To zero a robot's base axis, a sprung pin on the turning column is pushed into a small notch that stands still. Your part carries that notch.

It stands upright in an aluminium housing, in a reamed hole 16 across and 19 deep, in a cast face that leans by 1.5°. The notch must lie on the hole's axis, 162 mm above that face, facing up; the pin's cartridge sits 14 mm above it. The pin has a 3 mm shank with a pointed end, and pushes with only a few newtons. People will knock against the post, and it must neither turn loose nor bend, as the zero position would go with it. Washing water reaches it. One per robot, 400 a year.

A plain round post does this, so it is turned from bright C45 bar, 22 mm across, and most of its length keeps the bar's surface.

The lower end is turned down to 16.06 mm over 18 mm and pressed into the 16 mm hole. The press fit holds it without a screw that could work loose. The step leaves a shoulder 3 mm wide, with a 0.5 mm chamfer on its edge. As the cast face leans by 1.5°, the shoulder touches it on the high side only, which sets the height, and a gap opens to 0.55 mm on the other side. So the shoulder doesn't brace the post all round, and the press fit has to hold it against knocks. The foot is wiped free of oil, and a bead of sealant round it keeps washing water out of the gap. The overall length is about 180 mm.

The notch is a shallow cone, 8 mm across, drilled in the middle of the top face. Its slope lets the pin find the lowest point, and being on the axis it stays in place however the post is turned when pressed in.

Blackening adds no thickness to the fit, but it protects against rust only while it is oiled. Washing water carries the oil off and stands in the notch, so the post is oiled once the sealant has set, and wiped dry and oiled again after washing.

The model, in FreeCAD:

```python
"""Notch post: the turned profile, then the notch in its top. z = 0 is the lower end of the pressed part; the cast face is at z = 18, and the notch faces +z."""

import math
import FreeCAD as App
import Part
from FreeCAD import Vector

HSS_POINT = 118
PRESS = 0.06
LEAD_IN = 0.5
POST_END = (16, 18)
POST_LENGTH = 179.8
NOTCH_POST = [(POST_END[0] + PRESS, POST_END[1]), (22, POST_LENGTH)]


def rod(d, length, z):
    return Part.makeCylinder(d / 2, length, Vector(0, 0, z))


def notch(z):
    """The solids that the mastering notch takes away."""
    d, depth = 8, 0.2
    tip = d / 2 / math.tan(math.radians(HSS_POINT / 2))
    return [rod(d, depth + 1, z - depth),
            Part.makeCone(0, d / 2, tip, Vector(0, 0, z - depth - tip))]


(press_d, press_end), (post_d, length) = NOTCH_POST

# the pressed end, with its lead-in
lower = Part.makeCone(press_d / 2 - LEAD_IN, press_d / 2, LEAD_IN)
pressed = rod(press_d, press_end - LEAD_IN, LEAD_IN)

# the post, with a lead-in at both ends
shoulder = Part.makeCone(post_d / 2 - LEAD_IN, post_d / 2, LEAD_IN, Vector(0, 0, press_end))
post = rod(post_d, length - press_end - 2 * LEAD_IN, press_end + LEAD_IN)
top = Part.makeCone(post_d / 2, post_d / 2 - LEAD_IN, LEAD_IN, Vector(0, 0, length - LEAD_IN))

part = lower.multiFuse([pressed, shoulder, post, top]).removeSplitter()
for solid in notch(length):
    part = part.cut(solid)

result = part
Part.show(result)
```
